In a pool cleaner a drive shaft turns in an open channel, about 21 mm wide, sunk in the frame's deck, and hair, leaves and loose hoses must be kept off it. Take the point on the deck above the shaft, on the cleaner's middle plane, as datum, with x rearward and y along the shaft. The channel needs covering from a bearing recess that begins at y −59 to a turbine cap at y 31; the deck offers holes for 3.5 mm screws at (−16, −45) and (16, 18), and behind the shaft a keyway at y 0 begins at x 21. The part is under water and out of the sun, carries no load beyond a hose resting on it, and is needed 20,000 times a year.

A flat strip is enough, because the shaft lies below the deck and nothing presses hard on the cover. It is 25 mm wide, so it laps the channel by about 2 mm on each side, and 87 mm long, from y −58 to 29. That leaves a small gap to the bearing recess and to the turbine cap.

Two ears, 10 mm wide, reach out to the screws. They stand diagonally, one at each side near opposite ends, so two screws hold the strip flat. The holes are 4 mm for 3.5 mm screws.

ABS will do out of the sun. At 2 mm thick with all its features in one plane, the shield comes from a plain two-plate mould without slides.

The part in CadQuery (millimetres):

```python
"""Shaft shield. A strip over the shaft's channel; the origin is the datum on the deck, x rearward, y along the shaft, z up."""

import cadquery as cq

CHANNEL_R, SHIELD_Y0, SHIELD_Y1, SHIELD_SCREWS = 10, -58, 29, [(-16, -45), (16, 18)]
CLEAR = 4

shield = (
    cq.Workplane("XY")
    .center(0, (SHIELD_Y0 + SHIELD_Y1) / 2)
    .rect(2 * CHANNEL_R + 5, SHIELD_Y1 - SHIELD_Y0)
    .extrude(2)
    .edges("|Z")
    .fillet(3)
)
for x, y in SHIELD_SCREWS:
    shield = shield.union(
        cq.Workplane("XY").center(x / 2, y).slot2D(abs(x) + 10, 10).extrude(2)
    )
shield = shield.cut(
    cq.Workplane("XY").pushPoints(SHIELD_SCREWS).circle(CLEAR / 2).extrude(2)
)

result = shield
```
